A rocking steel shelf at the rear of a vehicle is pushed up by a coil spring, and its travel must end softly both ways. This part stands upright on the floor plate, guides the spring's parts and carries the upper stop. Heights are from the floor plate's upper face.

- Floor plate: 6 mm thick, with a 9 mm hole, open from below.
- Lower buffer: a polyurethane tube, bore 11.6 mm, 63 mm high, which should stay put.
- Shelf: underside at 74 mm in the middle of its travel, 10 mm thick, with an 18 mm hole. It moves 11 mm each way.
- Upper stop: a steel disc with a 9 mm hole and 6 mm of rubber below it. The rubber is a ring with a 12.5 mm bore, so that the disc rests on this part. It goes on after the shelf.
- A lid lies at 126 mm.
- Pull: 300 N, when the vehicle is lifted and the shelf presses up against the stop.
- 400 a year, indoors.

The length follows from the stack: shelf underside 74, shelf 10, travel 11 and rubber 6 make 101 mm. The disc and a low screw head on top still clear the lid.

The rod is 12 mm thick. The buffer's 11.6 mm bore then grips it, and the shelf's hole leaves 3 mm all round for the shelf's tilt. That diameter also has room for an M8 thread with a 2 mm wall. At that wall the pull makes only 300 / 63 mm² = 5 MPa, so strength does not set the size.

Both ends have the same blind M8 thread, 16 mm deep. One takes a screw from under the floor, the other holds the disc, which can therefore go on last. Bright C45 bar already has the right diameter. It needs only facing, chamfering and tapping at both ends, and then zinc against rust.

Both ends have a 0.5 mm chamfer. The buffer's bore is 0.4 mm smaller than the rod, so it would catch on a square upper edge and could be cut there. The chamfer narrows the tip to 11 mm, and the bore slips over it. With both ends alike, either can be the upper one.

CAD program (build123d, mm):

```python
"""Spring rod."""

import math
from collections import namedtuple
from build123d import *

UP = (0, 0, 1)
DOWN = (0, 0, -1)
Holes = namedtuple("Holes", "kind d spots way depth blind pitch point", defaults=(False, None, 140))  # kind: drill, ream, tap or sink


def tan(angle):
    return math.tan(math.radians(angle))


def facing(point, way):
    """A place whose z axis points this way."""
    return Plane(point, z_dir=way).location


PITCH = {3: 0.5, 4: 0.7, 5: 0.8, 6: 1, 8: 1.25, 10: 1.5, 12: 1.75}
CLEAR = {3: 3.4, 4: 4.5, 5: 5.5, 6: 6.6, 8: 9, 10: 11, 12: 13}
SUNK_HEAD = 2.24
ROD_D = 12
ROD_L = 101
LEAD_IN = 0.5  # chamfer of both ends, so that the buffer's tighter bore slips over the tip


def half_section(points):
    """The half section of a round piece, from (radius, z) points."""
    with BuildSketch(Plane.XZ) as section:
        with BuildLine():
            Polyline(*points, close=True)
        make_face()
    return section.sketch


def core(holes):
    """The drill that makes these holes."""
    return round(holes.d - (holes.pitch or PITCH[holes.d]), 1) if holes.kind == "tap" else CLEAR[holes.d] if holes.kind == "sink" else holes.d


def drilled_depth(holes):
    """A blind thread is drilled three pitches deeper."""
    return holes.depth + 3 * PITCH[holes.d] if holes.kind == "tap" and holes.blind else holes.depth


def drilled(h):
    """The half section of one of a table's holes."""
    r, deep = core(h) / 2, drilled_depth(h)
    mouth = {"tap": [(h.d / 2, 0), (h.d / 2, h.depth), (r, h.depth)], "sink": [(SUNK_HEAD * h.d / 2, 0), (r, SUNK_HEAD * h.d / 2 - r)]}.get(h.kind, [(r, 0)])
    wall = mouth[:2] if h.kind == "tap" and not h.blind else [*mouth, (r, deep)]
    return [(0, 0), *wall, (0, deep + (r / tan(h.point / 2) if h.blind else 0))]


def drill(*tables):
    """Cuts each table's holes into the piece being built."""
    for h in tables:
        with Locations(*[facing(p, h.way) for p in h.spots]):
            add(turned(drilled(h)), mode=Mode.SUBTRACT)


def turned(profile):
    with BuildPart() as piece:
        revolve(half_section(profile), Axis.Z)
    return piece.part


def sleeve(bore, outside, z0, z1, edge=0):
    """The half section of a ring. Its outer edges are broken by the size of edge, and stay square at 0."""
    r, big = bore / 2, outside / 2
    rim = [(big - edge, z0), (big, z0 + edge), (big, z1 - edge), (big - edge, z1)] if edge else [(big, z0), (big, z1)]
    return [(r, z0), *rim, (r, z1)]


SPRING_ROD = sleeve(0, ROD_D, 0, ROD_L, LEAD_IN)
ROD_TAPS = [Holes("tap", 8, [(0, 0, z)], way, 16, True) for z, way in ((ROD_L, DOWN), (0, UP))]

with BuildPart() as rod:
    revolve(half_section(SPRING_ROD), Axis.Z)
    drill(*ROD_TAPS)

result = rod.part
```
